Please design the seal between the electronics tub of a robotic mower and its lid. The mower is hosed down (IP45), and dealers may reopen the lid.

Measure x back from the front axle and z up from the lawn. The tub's groove is 3 mm deep and 4.5 mm wide, from 0.5 inside to 4 outside this plan line: corners at (-152, ±104) with radius 22, (408, ±104) with radius 40 and (455, ±46) with radius 30. The rim is level at z 197 behind x 60, and falls toward the nose at 12.5° ahead of it.

The flat lid lands on the rim. Its screws stand outside the groove, up to 90 mm apart, and between them it may bow up by 0.4 mm. We need 20,000 a year.

The seal has to stay pressed where the lid bows, without pushing the lid up further. I use a soft silicone of 30 Shore A, 4 mm high in the 3 mm groove. It is squeezed by 1 mm, a quarter of its height, at the screws, and still by 0.6 mm between them.

Silicone changes shape but not volume, so it needs room. At 2.7 mm wide it fills about 10 of the groove's 13.5 mm² and leaves 0.9 mm on either side. The upper edges are rounded to 1.2 mm, so the first contact is narrow and the force rises gently.

It is pressed as one closed ring. A cut cord would have a joint, the likeliest place to leak. The bend at x 60 and the slope ahead of it are moulded in, with the parting following them, so the ring lies in its groove without being forced.

The model, in FreeCAD:

```python
"""Lid seal. Soft silicone, 30 Shore A, drawn free: the lid squeezes it by a quarter, and it follows the lid between the screws."""

import math
import FreeCAD as App
import Part
from FreeCAD import Vector

SLOPE = 12.5  # of the tub's rim, ahead of its knee
TUB = [(-152, 104, 22), (408, 104, 40), (455, 46, 30)]
RIM_Z = 197
RIM_KNEE = 60
GROOVE, SEAL = (-0.5, 4, 3), (0.4, 3.1, 4)  # from, to (outward of the wall), height
SEAL_CROWN = 1.2


def tan(degrees):
    return math.tan(math.radians(degrees))


def both(half):
    """Corners of the side y >= 0, front to rear, with their mirror images."""
    return half + [(x, -y, radius) for x, y, radius in reversed(half)]


def outline(corners, z=0, grow=0):
    """The wire round clockwise corners (x, y, radius), moved outward by grow."""
    points = [Vector(x, y, z) for x, y, radius in corners]
    arcs = []
    for k, here in enumerate(points):
        come = (here - points[k - 1]).normalize()
        go = (points[(k + 1) % len(points)] - here).normalize()
        inward = (go - come).normalize()
        radius = corners[k][2]
        centre = here + inward * (radius / math.cos(come.getAngle(go) / 2))
        radius += grow
        arcs.append((
            centre + Vector(-come.y, come.x, 0) * radius,
            centre - inward * radius,
            centre + Vector(-go.y, go.x, 0) * radius,
        ))
    edges = []
    for arc, following in zip(arcs, arcs[1:] + arcs[:1]):
        edges.append(Part.Arc(*arc).toShape())
        edges.append(Part.LineSegment(arc[2], following[0]).toShape())
    return Part.Wire(edges)


def prism(corners, z0, z1, grow=0):
    """The outline at z0, drawn to z1."""
    return Part.Face(outline(corners, z0, grow)).extrude(Vector(0, 0, z1 - z0))


def across(profile, y0=-400, y1=400):
    """The side profile (x, z) drawn from y0 to y1."""
    points = [Vector(x, y0, z) for x, z in profile]
    return Part.Face(Part.makePolygon(points + points[:1])).extrude(Vector(0, y1 - y0, 0))


def rim_z(x):
    return RIM_Z - max(RIM_KNEE - x, 0) * tan(SLOPE)


def rim_slab(low, high):
    """What lies between two heights over the tub's rim."""
    line = [(-200, rim_z(-200)), (RIM_KNEE, RIM_Z), (500, RIM_Z)]
    return across([(x, z + low) for x, z in line] + [(x, z + high) for x, z in line[::-1]])


def rim_ring(inner, outer):
    return prism(both(TUB), 130, 210, outer).cut(prism(both(TUB), 130, 210, inner))


top = SEAL[2] - GROOVE[2]
seal = rim_ring(*SEAL[:2]).common(rim_slab(-GROOVE[2], top)).Solids[0]
crown = [
    e for e in seal.Edges
    if e.Length > SEAL[1] and all(abs(v.Z - rim_z(v.X) - top) < 0.01 for v in e.Vertexes)
]
seal = seal.makeFillet(SEAL_CROWN, crown)

result = seal
Part.show(result)
```
